A 26 mm motor has to be joined coaxially to the reducer of an artificial hand, and its solder tags must always come to the same side. Measured from the motor's face toward the reducer, the motor has a 13 mm pilot 1 mm high and three M2 threads on a 17 mm circle at 90, 210 and 330 degrees; its 7.2 mm pinion passes through the joint, and the reducer's ring gear begins at 3.7 mm, its planets at 3.9 mm. The reducer's housing has a 26 mm bore with a 1.2 mm wall and can be reached only from its sides, the joint carries about 50 mN m, 75 in short pulses as the hand opens, and the knocks of a 114 g motor, and 100 are needed a year.

A disc that fills the 3.7 mm between motor and ring gear does the job. It is turned from 7075 aluminium, with the motor's seat and the outside cut in one holding, so that the two are concentric.

The outside is 25.96 mm, a close slide in the housing. A recess of 13.04 mm, 1.2 mm deep, centres the motor's pilot, and an 8 mm bore lets the pinion through with 0.4 mm all round. The motor's three screws are countersunk from the reducer's side, because the planets run only 0.2 mm from that face.

The housing can't be reached from its end, so three M2 threads run in from the rim, at half the disc's thickness. They stand at 50, 130 and 270 degrees. Those uneven gaps fit in one position only. The motor's own screws fit in three, so the fitter must turn its solder tags the right way before screwing it to the disc.

CAD program (build123d, mm):

```python
"""Motor flange. The motor's face is at z = 84, and the reducer lies below it, toward -z."""

import math
from collections import namedtuple
from build123d import *

CUT = Mode.SUBTRACT
PZ = (0, 0, 1)
MOTOR_FACE = 84
MOTOR_PILOT = 13
MOTOR_PCD = 17
MOTOR_SCREWS = (90, 210, 330)
FLANGE_D = 26
HOUSING_SCREWS = (50, 130, 270)
RING_Z = (71.5, 80.3)
FLANGE_SCREW_Z = (RING_Z[1] + MOTOR_FACE) / 2
LEAD_IN = 0.3
PITCH = {2: 0.4, 2.5: 0.45, 3: 0.5, 4: 0.7}
CLEARANCE = {2: 2.2, 2.2: 2.4, 2.5: 2.7, 2.9: 3.1, 3: 3.4}


def outline(plane, points):
    """A polygon on a plane; a third number rounds that corner."""
    with BuildSketch() as sketch:
        Polygon(*[p[:2] for p in points], align=None)
        for p in points:
            if len(p) > 2:
                fillet(sketch.vertices().sort_by_distance((p[0], p[1], 0))[0], p[2])
    return plane * sketch.sketch


def turned(profile, at=(0, 0, 0), along=PZ, mode=Mode.ADD):
    """A profile of (radius, height) revolved about an axis."""
    frame = Plane(origin=at, z_dir=along)
    return revolve(frame.location * outline(Plane.XZ, profile), Axis(at, along), mode=mode)


Drilling = namedtuple("Drilling", "at along d depth tap thread ream sink", defaults=(0, 0, False, 0))
DRILL_POINT = 0.3  # height of a 118 degree point, in diameters


def drill(holes):
    """Holes: finished diameter and full depth, tap size and thread length, countersink diameter."""
    for h in holes:
        mouth = (h.tap or h.d) / 2
        wall = [(h.sink / 2, -0.5), (h.sink / 2, 0), (mouth, h.sink / 2 - mouth)] if h.sink else [(mouth, -0.01)]
        if h.tap and h.thread < h.depth:
            wall += [(mouth, h.thread), (h.d / 2, h.thread)]
        end = mouth if h.thread >= h.depth else h.d / 2
        turned([(0, wall[0][1]), *wall, (end, h.depth), (0, h.depth + DRILL_POINT * h.d)], h.at, h.along, CUT)


def polar(r, angle):
    return r * math.cos(math.radians(angle)), r * math.sin(math.radians(angle))


def tapped(at, along, size, thread, through=False):
    depth = thread if through else thread + 3 * PITCH[size]
    return Drilling(at, along, round(size - PITCH[size], 2), depth, size, thread)


def countersunk(at, along, size, depth):
    return Drilling(at, along, CLEARANCE[size], depth, sink=2.24 * size + 0.1)


FLANGE_R = FLANGE_D / 2 - 0.02
FLANGE_PROFILE = [(FLANGE_R - 0.2, MOTOR_FACE), (FLANGE_R, MOTOR_FACE - 0.2), (FLANGE_R, RING_Z[1] + 0.4), (FLANGE_R - 0.4, RING_Z[1]),
                  (4, RING_Z[1]), (4, MOTOR_FACE - 1.2), (MOTOR_PILOT / 2 + 0.02, MOTOR_FACE - 1.2), (MOTOR_PILOT / 2 + 0.02, MOTOR_FACE - LEAD_IN), (MOTOR_PILOT / 2 + LEAD_IN, MOTOR_FACE)]


def flange_screws(r):
    return [((*polar(r, a), FLANGE_SCREW_Z), (*polar(-1, a), 0)) for a in HOUSING_SCREWS]


def flange_holes():
    return [*[countersunk((*polar(MOTOR_PCD / 2, a), RING_Z[1]), PZ, 2, MOTOR_FACE - RING_Z[1]) for a in MOTOR_SCREWS], *[tapped(at, way, 2, 3.5) for at, way in flange_screws(FLANGE_R)]]


with BuildPart() as flange:
    turned(FLANGE_PROFILE)
    drill(flange_holes())

result = flange.part
```
